Fingers must not be drawn in between the rollers of a powered conveyor. EN 619 allows 5 mm at each nip. We want a filler for the space between two neighbouring rollers, 1600 a year.

The rollers are 50 mm across, 110 mm apart, and turn both ways. Datum is halfway between them, at axis height, with x along the axes. Carriers pass 25 mm up. At x 178 stands a thin steel comb plate to fix to. At the other end a 3 mm side rail has its inner face at x -207 and an open notch 21 mm wide, its floor 4.5 mm up. Outside it lies a 3 mm bar, from x -210 to -213, with a slot 20.4 x 3.4 mm whose floor is 4.1 mm up.

A hand may lean on the middle with 100 N.

A flat strip, 53 mm wide and 3 mm thick, fills the space. Its underside lies 4.5 mm above the axes. The distance to each roller is then 3.9 mm at the lower edge and 4.5 mm at the upper one, inside the 5 mm in both directions of rotation. Its top is 17.5 mm below the carriers.

It is laser-cut from S235, which can be welded to the comb at one end. At the other, the strip narrows to a 20 mm tongue that passes the rail's notch and is welded into the bar's slot.

Taken as simply supported over 384 mm, the leaning hand gives 100 x 384 / 4 / (53 x 3² / 6) = 121 MPa. A 2 mm strip would reach 272 MPa and stay bent. If it sags to axis height it still clears the rollers by 3.5 mm.

CAD program (build123d, mm):

```python
"""Gap plate. Fills the gap between two rollers. One end is welded to the comb; its tongue lies in the idle rail, and is welded into the tongue bar.

z = 0 is its underside, 4.5 above the rollers' axes; x and y are as in the brief."""

from build123d import *

GAUGE = 3
TUBE_TO = 175
COLLAR = 2
RAIL_X = 207
GAP_W = 53
TONGUE_W = 20


def block(xs, ys, zs, mode=Mode.ADD):
    """A box between two values on each axis."""
    with Locations(tuple(sum(pair) / 2 for pair in (xs, ys, zs))):
        Box(*(abs(b - a) for a, b in (xs, ys, zs)), mode=mode)


COMB_X = TUBE_TO + COLLAR + 1

with BuildPart() as plate:
    block((1 - RAIL_X, COMB_X), (-GAP_W / 2, GAP_W / 2), (0, GAUGE))
    block((-RAIL_X - 2 * GAUGE, 0), (-TONGUE_W / 2, TONGUE_W / 2), (0, GAUGE))

result = plate.part
```
